Two cell rows stand back to back in a battery module. This conductor joins them in series round one end.

Datum: midway between the two terminal screws; x out of the row's end, y across, z up.
- Terminals: M5 screws at x = 0, z = 0, through flat faces at y = ±125.6 that look outward.
- Current 25 A continuous, 50 A for 3 s; part of a string of up to 576 V.
- Between y = ±117, earthed metal reaches x = 3. The housing's hand pocket begins at x = 26. The side walls are at y = ±146.
- Bare live metal must stay 5.5 mm from all of these, and people work near it during assembly.
- Closed housing, up to about 60 °C.
- 200,000 a year.

The route is a wide U: out from one terminal, across the row's end, and back to the other. I cut and bend it from copper strip 12 x 1.5 mm. The section of 18 mm² carries 25 A at 1.4 A/mm², and some 278 mm between the screws lose about 0.17 W.

The crossing runs from x = 13.5 to 15, close to the middle of the free space. That leaves over 10 mm to the earthed metal and 11 mm to the hand pocket, about twice what is asked. The legs lie on the terminals' outer faces, so both screws go in from the sides. Each leg runs 8 mm past the centre of its 5.5 mm hole.

The bar is tinned for lasting joints. An epoxy coat covers it between the laps, so a dropped tool does not meet bare metal there. Bends have an inner radius of 2 mm.

The model, in CadQuery:

```python
"""Row bridge. Joins the two rows round their right end.

The origin is the module's, in the middle of its underside; the brief's datum lies at (228.5, 0, 176.5).
"""

import cadquery as cq

CLEAR = {3: 3.4, 4: 4.5, 5: 5.5, 6: 6.6, 8: 9, 10: 11}  # clearance holes, ISO 273
CELL_T = 21
CELL_H = 120
POLE_H = 2
POLE_Z = 61.5
ROW_CELLS = 16
END_SHEET_T = 1
SPACER_T = 2
CELL_PITCH = CELL_T + SPACER_T
SPACER_XS = [(k - ROW_CELLS / 2) * CELL_PITCH for k in range(ROW_CELLS + 1)]
ROW_END = SPACER_XS[-1] + END_SHEET_T
ROW_X, ROW_Y, ROW_Z = 20, 62, 115
LINK_T = 1.6
POST_X = ROW_END + 23.5
BAR_W, BAR_T, BAR_R, BAR_END = 12, 1.5, 2, 8  # copper bars, the radius of their bends and corners, and how far they run past a hole
BAR_Y, BAR_Z = ROW_Y + CELL_H / 2 + POLE_H + LINK_T, ROW_Z + POLE_Z  # outer face of the terminals, and the height of their screws
BRIDGE_X = 242

post = ROW_X + POST_X
start = post - BAR_END
length = BRIDGE_X - start

inside = (
    cq.Workplane("XY", origin=(start, 0, BAR_Z))
    .box(length, 2 * BAR_Y, BAR_W, centered=(False, True, True))
    .edges("|Z and >X")
    .fillet(BAR_R)
)
bar = (
    cq.Workplane("XY", origin=(start, 0, BAR_Z))
    .box(length + BAR_T, 2 * (BAR_Y + BAR_T), BAR_W, centered=(False, True, True))
    .edges("|Z and >X")
    .fillet(BAR_R + BAR_T)
    .cut(inside)
)

# Rounds the corners of the bar's two ends
bar = bar.faces("<X").edges("|Y").fillet(BAR_R)

holes = (
    cq.Workplane("XZ", origin=(post, 0, BAR_Z))
    .circle(CLEAR[5] / 2)
    .extrude(BAR_Y + 2 * BAR_T, both=True)
)

result = bar.cut(holes)
```
